This is the vessel of a stovetop kettle. It holds 2 litres at the boil and carries every other piece. Heights are from the hob, radii from the axis.

- Below: a heat-spreading disc, its top at 3.5 mm, rising to 4 mm inside radius 30. Round it stands a collar with a bore radius of 87.0 mm at height 7, narrowing downwards at 12 degrees; the joint needs a 0.1 mm gap.
- Side: a spout on a wall of radius 100, its flange 45 wide and 65 high, centred at 86. Its root is open from 58 to 112, and its lip passes 319 mm².
- Top: two opposite handle feet on a 27 degree cone through radius 81, height 131.4, each pulling up with 50 N.
- Lid: 120 mm across, resting at 136. Its 109.4 mm skirt has bumps that catch under an edge 10 mm lower.

Flakes over 6 mm must stay in. A hand needs 95 mm to get in. Our presses can't reach inside a narrowed vessel. We make 20,000 a year.

Water, washing and a polished outside point to 304 stainless. I draw it from one 0.7 mm disc, so there is no seam to dress, and spin the neck over a segmented core. The core leaves through the mouth, which is 110 mm wide: room for a hand, and 0.3 mm of play a side round the skirt. The rim turns straight down 10 mm, so its lower edge is the catch and nothing traps the core.

A shallow recess round the mouth takes the lid's edge. Under the heel, a step leaning at 12 degrees follows the collar at the 0.1 mm gap. The shoulder is a true 27 degree cone under most of each foot.

Twenty 5 mm holes stop the flakes. They total 393 mm², more than the spout's lip, and lie between 61.5 and 111.5 mm, inside the root. They are drilled after spinning, since the press can't get behind the wall.

The part in FreeCAD (millimetres):

```python
"""Body."""

from math import copysign, cos, radians, sin, tan
import FreeCAD as App
import Part
from FreeCAD import Vector

CAP_R = 87.5
CAP_H = 7
CAP_FLARE = 12
CAP_T = 0.5
SPREADER_T = 3
STEP_Z, STEP_BEND, BRAZE_GAP = 7.5, 2.8, 0.1  # a step under the body's heel laps inside the cap's collar
HOLLOW, HOLLOW_R, RING_R = 0.5, 30, 76  # the base stands on its outer ring
FLOOR_Z = CAP_T + SPREADER_T
BODY_R, HEEL_ANGLE, HEEL_BLEND = 100, 57, 70
SHOULDER_R, SHOULDER_Z, SHOULDER_ANGLE, SHOULDER_BLEND = 74, 135, 27, 25
CREST_R, CREST_Z, CREST_BEND = 62.5, 138, 2.5
BODY_T, FLOOR_CORNER = 0.7, 2.1
SEAT_R, SEAT_Z, SEAT_BEND = 60.5, 136, 1.5  # the recess in which the lid lies flush
MOUTH_R, RIM_DEPTH, RIM_BEND = 55, 10, 2.2  # the rim turns straight down
STRAINER_Z, STRAINER_HOLE, STRAINER_PITCH = 64, 5, 7.5
STRAINER_ROWS = (1, 2, 3, 4, 3, 4, 3)  # holes in each row, from the lowest up; the top rows pass the steam


def slope(angle):
    return tan(radians(angle))


def profile(rows):
    """The upright outline through rows of (r, z, radius of that corner), from a sharp first corner."""
    points = [Vector(r, 0, z) for r, z, _ in rows]
    edges = []
    last = points[0]
    for (*_, radius), before, point, after in zip(rows[1:], points, points[1:], points[2:] + points[:1]):
        if not radius:
            edges.append(Part.LineSegment(last, point).toShape())
            last = point
            continue
        back, ahead = (before - point).normalize(), (after - point).normalize()
        half = back.getAngle(ahead) / 2
        start = point + back * (radius / tan(half))
        middle = point + (back + ahead).normalize() * (radius / sin(half) - radius)
        end = point + ahead * (radius / tan(half))
        edges.append(Part.LineSegment(last, start).toShape())
        edges.append(Part.Arc(start, middle, end).toShape())
        last = end
    edges.append(Part.LineSegment(last, points[0]).toShape())
    return Part.Wire(edges)


def inset(rows, distance):
    """The outline that runs parallel to another, on its left."""
    points = [Vector(r, 0, z) for r, z, _ in rows]
    ways = [(b - a).normalize() for a, b in zip(points, points[1:])]
    moved = []
    for (*_, radius), point, before, after in zip(rows, points, ways[:1] + ways, ways + ways[-1:]):
        corner = point + (before + after).cross(Vector(0, distance, 0)) * (1 / (1 + before.dot(after)))
        moved.append((corner.x, corner.z, radius - distance * copysign(1, after.cross(before).y) if radius else 0))
    return moved


def sheet_section(rows, thickness):
    return Part.Face(profile(rows + inset(rows, thickness)[::-1]))


def floor(z):
    return [(0, z + HOLLOW, 0), (HOLLOW_R, z + HOLLOW, 0), (RING_R, z, 0)]


def step_r(z):
    return CAP_R - (CAP_H - z) * slope(CAP_FLARE) - (CAP_T + BRAZE_GAP) / cos(radians(CAP_FLARE))


def shoulder_z(r):
    return SHOULDER_Z - (r - SHOULDER_R) * slope(SHOULDER_ANGLE)


HEEL_Z = STEP_Z + (BODY_R - step_r(STEP_Z)) * slope(HEEL_ANGLE)
STEP = [*floor(FLOOR_Z), (step_r(FLOOR_Z), FLOOR_Z, FLOOR_CORNER), (step_r(STEP_Z), STEP_Z, STEP_BEND)]
CUP = [*STEP, (BODY_R, HEEL_Z, HEEL_BLEND)]
SHOULDER = [(BODY_R, shoulder_z(BODY_R), SHOULDER_BLEND), (SHOULDER_R, SHOULDER_Z, SHOULDER_BLEND)]
MOUTH = [(CREST_R, CREST_Z, CREST_BEND), (SEAT_R, SEAT_Z, SEAT_BEND), (MOUTH_R, SEAT_Z, RIM_BEND),
         (MOUTH_R, SEAT_Z - RIM_DEPTH, 0)]
BODY = CUP + SHOULDER + MOUTH
STRAINER = [((hole - (holes - 1) / 2) * STRAINER_PITCH, STRAINER_Z + row * STRAINER_PITCH)
            for row, holes in enumerate(STRAINER_ROWS) for hole in range(holes)]

body = sheet_section(BODY, BODY_T).revolve(Vector(0, 0, 0), Vector(0, 0, 1), 360)
strainer = [Part.makeCylinder(STRAINER_HOLE / 2, BODY_R + BODY_T, Vector(0, y, z), Vector(1, 0, 0))
            for y, z in STRAINER]

result = body.cut(strainer)
Part.show(result)
```
